We need the hub of a drive wheel for a 3.6 kg cleaning robot. A TPU tyre, 70 mm in diameter and 18 mm wide, will be moulded directly onto it and must not creep round or sideways.

Datum is the wheel's middle plane, with +z toward the gear case. A steel axle, 4 mm square, comes through from −z. Its head, 7.5 mm across and 1.6 mm thick, must not stand beyond z −9. The gear's 8 mm journal ends at z 7, and a 14.6 mm round boss on the gear case reaches in to z 7.3. The rest of the case begins at z 10.

The axle must be gripped without play. Peak torque is 0.8 N m, and one wheel may carry 35 N. The wheel runs in grit, hair and water.

Plan for 100,000 hubs a year.

Two joints shape this hub: a tight square for the axle and a keyed rim for the tyre. ABS is stiff enough, and TPU can be moulded over it.

The rim is 61 mm across, which leaves 4.5 mm of tyre. A raised ring in its middle, 2 mm wide and 1.2 mm high, stops the tyre from moving sideways; twelve notches in the ring stop it from turning.

A 2 mm web and six ribs on each side join the rim to a 9.5 mm boss. The boss runs from z −7.4, where the axle's head sits flush, to z 6.8, which leaves 0.2 mm to the journal. The ribs end at z 4.5, clear of the case's boss.

The square bore is 3.96 mm over its middle 5.8 mm, then opens by 1° per side so both cores can leave. At 0.8 N m that grip sees about 26 MPa at the square's corners, which ABS can bear as a peak.

The model, in FreeCAD:

```python
"""Wheel hub. Lies about z, its middle at z = 0; the gear case is on the +z side."""

import math
import FreeCAD as App
import Part
from FreeCAD import Vector


def polar(r, angle, at=(0, 0)):
    return at[0] + r * math.cos(math.radians(angle)), at[1] + r * math.sin(math.radians(angle))


DRAFT = 1
PRESS, GRIP = 0.04, 2.9  # interference of a steel pin in a moulded hole, and the length that grips it without draft
SQUARE = 4
WHEEL_W = 18
RIM_D = 61


def lean(z):
    """How far a drafted wall has moved at height z; it is true at z = 0."""
    return abs(z) * math.tan(math.radians(DRAFT))


def square(w, z):
    h = w / 2
    return Part.makePolygon([Vector(-h, -h, z), Vector(h, -h, z), Vector(h, h, z), Vector(-h, h, z), Vector(-h, -h, z)])


def square_hole(side, a, middle, b):
    """True in the middle, where two cores meet, and opening toward both ends."""
    cores = []
    for end in (a, b):
        waist = middle + math.copysign(GRIP, end - middle)
        mouth = side + 2 * abs(end - waist) * math.tan(math.radians(DRAFT))
        cores.append(Part.makeLoft([square(w, z) for w, z in ((side, middle), (side, waist), (mouth, end))], True, True))
    return cores


half = WHEEL_W / 2
low, high = 1.6 - half, half - 2.2  # ends of the boss
boss_r, rim_in, rim_out, key_r = 9.5 / 2, RIM_D / 2 - 2.2, RIM_D / 2, RIM_D / 2 + 1.2

# boss, web, rim and the band that keys the tyre, as (radius, z)
profile = [
    (0, low),
    (boss_r - lean(low), low),
    (boss_r - lean(1), -1),
    (rim_in + lean(1), -1),
    (rim_in + lean(half), -half),
    (rim_out - lean(half), -half),
    (rim_out - lean(1), -1),
    (key_r, -1),
    (key_r, 1),
    (rim_out - lean(1), 1),
    (rim_out - lean(half), half),
    (rim_in + lean(half), half),
    (rim_in + lean(1), 1),
    (boss_r - lean(1), 1),
    (boss_r - lean(high), high),
    (0, high),
]
points = [Vector(r, 0, z) for r, z in profile]
body = Part.Face(Part.makePolygon(points + points[:1])).revolve(Vector(0, 0, 0), Vector(0, 0, 1), 360)

# spokes, thickest at z = 0
root, tip = 1.6 / 2, 1.6 / 2 - lean(4.5)
section = [(-tip, -4.5), (tip, -4.5), (root, 0), (tip, 4.5), (-tip, 4.5), (-root, 0)]
points = [Vector(4.5, y, z) for y, z in section]
spoke = Part.Face(Part.makePolygon(points + points[:1])).extrude(Vector(RIM_D / 2 - 2 - 4.5, 0, 0))
spokes = [spoke.rotated(Vector(0, 0, 0), Vector(0, 0, 1), a) for a in range(0, 360, 60)]
hub = body.multiFuse(spokes).removeSplitter()

# keys the tyre
notches = [Part.makeCylinder(1.5, WHEEL_W, Vector(*polar(RIM_D / 2 + 1.6, a), -half)) for a in range(15, 360, 30)]
hub = hub.cut(notches)

for core in square_hole(SQUARE - PRESS, low, 0, high):
    hub = hub.cut(core)

result = hub.removeSplitter()
Part.show(result)
```
